An actuator's end switches and connectors are wired on the bench and then slid into its tube as a unit. This part is their carrier. Datum: the tube's rear end and centre line; stations run forward.

- Slot in the tube: 26.5 mm wide, 1.5 mm high under two side rails 2 mm wide, 143 mm long, closed at both ends.
- Two switches, 19.8 mm long and 6.4 mm thick, each with two 2.35 mm holes 9.5 mm apart, centred at stations 17 and 119, 3.5 mm left of centre.
- Two sockets with 0.8 mm tabs, 2.35 mm holes at station 2.5, 7 and 0.7 mm left.
- Two diodes, 3.6 × 7.6 mm, at stations 21.4 and 114.6, 8.4 mm left; they reach down to 0.15 mm above the tube's floor.
- A nut travels overhead, 9.3 mm above the tube's floor; its cam, 5.7 to 10 mm right of centre, reaches down to 1.9 mm above the floor. Three 1.5 mm leads run between the switches, on the left; loose leads must not reach it.
- 24 V, 7.3 A for seconds; −30 to +70 °C.
- 50,000 a year.

The switch positions decide where the rod stops, so the carrier must be stiff and keep its size. It also lies next to live contacts. Glass-filled PA6 with a V0 rating answers both, and one moulding replaces screws and clips.

The plate is 26.3 × 142.8 × 1.2 mm. That fills the slot with 0.2 mm of play in width and length and 0.3 mm in height, so it needs no fastening. Chamfered corners at the rear help it in.

Six pegs, 2.15 mm at their tips, fit the 2.35 mm holes. After the parts are set on, the ends are heat-staked to 3.3 mm heads. The program draws them staked. The mould must leave them headless and 0.9 mm longer than what they hold, so 7.3 and 1.7 mm above the plate; that is enough for the 3 mm³ of each head.

The diodes reach lower than the plate's top, so each lies in a window of 8.6 × 3.9 mm. Between the switches stands a fence 5.5 mm high and 78 mm long, which keeps the leads to their side. It doesn't hold them down, though: its top lies 2.6 mm below the nut, so with the fence alone a loose 1.5 mm lead could rise against the nut or slip over toward the cam. Before the unit goes into the tube, the leads are therefore laid straight and bound with six dots of polyamide hot melt: one to the rear switch's pin at station 9, and five to the plate, at stations 29, 49, 68, 88 and 107. The dots stand at most 6 mm above the plate, which leaves 2.1 mm under the nut; to rise that far between two of them, a lead would need 0.4 mm of slack. They stay off the plate's outer 2 mm, which slide under the rail, and off the diodes' windows, where melt would run under the plate.

Pegs and fence rise from one face and the windows pass straight through, so the mould is a plain two-part one.

CAD program (FreeCAD, mm):

```python
"""Switch strip, drawn with its pegs already staked."""

import math
import FreeCAD as App
import Part
from FreeCAD import Vector

STROKE = 100
CORE_DRAFT = 2.5
TUBE_L = 143
NUT_AT = -18
SWITCH_T = 6.4
SWITCH_PITCH = 9.5
OPEN_AT = 0.8
CLOSED_AT = 8
SWITCH_LINE, REAR_SWITCH = -3.5, -17
FRONT_SWITCH = 2 * NUT_AT - STROKE - REAR_SWITCH
STRIP_W, STRIP_T, STRIP_L, STRIP_LEAD_IN = 26.3, 1.2, TUBE_L - 0.2, 1  # it fills the slot under the tube's rails, between its closed ends
PEG_D, PEG_HEAD_D, PEG_HEAD_H = 2.2, 3.3, 0.4
FENCE_AT, FENCE_T, FENCE_H, FENCE_L = -5.5, 1.2, 5.5, 78  # keeps the leads to their side; dots of hot melt hold them down
DIODE_D = 3.6
DIODE_L = 7.6
DIODE_AT = -8.4
DIODES = [REAR_SWITCH - (OPEN_AT + CLOSED_AT) / 2, FRONT_SWITCH + (OPEN_AT + CLOSED_AT) / 2]
SOCKETS = (-7, -0.7)
SOCKET_TAB, SOCKET_PEG_AT = (5, 0.8, 6.4), -2.5
PEGS = [*(((station + side * SWITCH_PITCH / 2, SWITCH_LINE), SWITCH_T) for station in (REAR_SWITCH, FRONT_SWITCH) for side in (-1, 1)),
        *(((SOCKET_PEG_AT, across), SOCKET_TAB[1]) for across in SOCKETS)]  # each with the thickness that it holds down


def slope(degrees):
    return math.tan(math.radians(degrees))


def peg(spot, root, tip, d, draft=CORE_DRAFT):
    """A drafted boss or core pin, d across at its tip."""
    way = 1 if tip > root else -1
    return Part.makeCone(d / 2 + abs(tip - root) * slope(draft), d / 2, abs(tip - root), Vector(*spot, root), Vector(0, 0, way))


def fence():
    """A wall with round ends, drafted by 1 degree."""
    middle = (REAR_SWITCH + FRONT_SWITCH) / 2
    reach = (FENCE_L - FENCE_T) / 2
    foot = FENCE_T / 2
    crest = foot - FENCE_H * slope(1)
    top = STRIP_T + FENCE_H
    profile = Part.makePolygon([Vector(middle - reach, FENCE_AT + y, z) for y, z in (
        (-foot, STRIP_T), (foot, STRIP_T), (crest, top), (-crest, top), (-foot, STRIP_T))])
    wall = Part.Face(profile).extrude(Vector(2 * reach, 0, 0))
    ends = []
    for side in (-1, 1):
        centre = Vector(middle + side * reach, FENCE_AT, STRIP_T)
        end = Part.makeCone(foot, crest, FENCE_H, centre, Vector(0, 0, 1), 180)
        ends.append(end.rotated(centre, Vector(0, 0, 1), -90 * side))
    return wall.multiFuse(ends).removeSplitter()


def strip_with_pegs(spare):
    """It lies flat: X along the tube, Z up from the plate's underside. X is 0 at the tube's rear end and negative forward, so a station is -X; left is -Y. The pegs stand so far out of what they hold."""
    half = STRIP_W / 2
    outline = Part.makePolygon([Vector(x, y, 0) for x, y in (
        (-STRIP_L, -half), (-STRIP_LEAD_IN, -half), (0, -half + STRIP_LEAD_IN),
        (0, half - STRIP_LEAD_IN), (-STRIP_LEAD_IN, half), (-STRIP_L, half), (-STRIP_L, -half))])
    strip = Part.Face(outline).extrude(Vector(0, 0, STRIP_T))
    strip = strip.makeChamfer(0.4, [e for e in strip.Edges if e.CenterOfMass.z < 0.01])
    pegs = [peg(spot, STRIP_T, STRIP_T + held + spare, PEG_D - 0.05, 0.5) for spot, held in PEGS]
    strip = strip.multiFuse([fence()] + pegs).removeSplitter()
    length, width = DIODE_L + 1, DIODE_D + 0.3
    for station in DIODES:
        pocket = Part.makeBox(length, width, STRIP_T, Vector(station - length / 2, DIODE_AT - width / 2, 0))
        pocket = pocket.makeFillet(0.5, [e for e in pocket.Edges if e.BoundBox.ZLength > STRIP_T / 2])
        strip = strip.cut(pocket)
    return strip


heads = [peg(spot, STRIP_T + held, STRIP_T + held + PEG_HEAD_H, PEG_HEAD_D - PEG_HEAD_H, 25) for spot, held in PEGS]  # heat-staked over switches and sockets

result = strip_with_pegs(0).multiFuse(heads).removeSplitter()
Part.show(result)
```
